A drop tube is wanted for the four corner arms of a spraying drone. It carries a pair of nozzles below the rotor.

Above, it enters a 20.1 mm socket, 22 mm deep, whose floor is 39 mm below the arm's axis. An M3 bolt crosses this socket 12 mm from the floor. Below, it stands in a moulded yoke with a 20.1 mm bore, crossed by a parallel M3 bolt 11 mm above the tube's end. The yoke puts the nozzle tips 130 mm below that end and 145 mm to either side.

Tips must hang at least 330 mm below the arm's axis to be out of the worst rotor wash. The axis is 560 mm above the ground, and the tips need 150 mm of ground clearance. Crop may push a tip with 30 N from any side. 1,200 a year.

The two limits allow a length between 161 and 241 mm. At 202 mm the tips hang 371 mm below the arm and 189 mm above the ground, inside both.

The sockets ask for 20 mm tube. 6061-T6 with a 1 mm wall, sawn, cross-drilled in a jig and anodised, is enough. The weakest section is at the upper bolt hole, 320 mm above the tips, where 30 N gives 9.6 N m. With both hole edges at the outermost fibres, 209 mm³ remain and the stress is 46 MPa.

A push on one nozzle also twists the tube with 30 x 145 = 4.4 N m. The lower bolt turns this into 229 N on each wall, as their middles are 19 mm apart, and about 76 MPa of bearing pressure, which the thin wall can take.

Both 3.4 mm holes run the same way, so one jig setting drills them and the nozzles line up with the arm.

CAD program (CadQuery, mm):

```python
"""Long stem."""

import cadquery as cq

CLEAR = {3: 3.4, 4: 4.5, 5: 5.5}  # ISO 273 medium
HEAD_T = 4
HEAD_BOLT = 16
STEM_D, STEM_WALL, STEM_LONG = 20, 1, 202
YOKE_FLOOR = 11

holes = (
    cq.Workplane("XZ")
    .pushPoints([(0, HEAD_T - HEAD_BOLT), (0, YOKE_FLOOR - STEM_LONG)])
    .circle(CLEAR[3] / 2)
    .extrude(STEM_D / 2 + 2, both=True)
)

result = (
    cq.Workplane("XY")
    .circle(STEM_D / 2)
    .circle(STEM_D / 2 - STEM_WALL)
    .extrude(-STEM_LONG)
    .cut(holes)
)
```
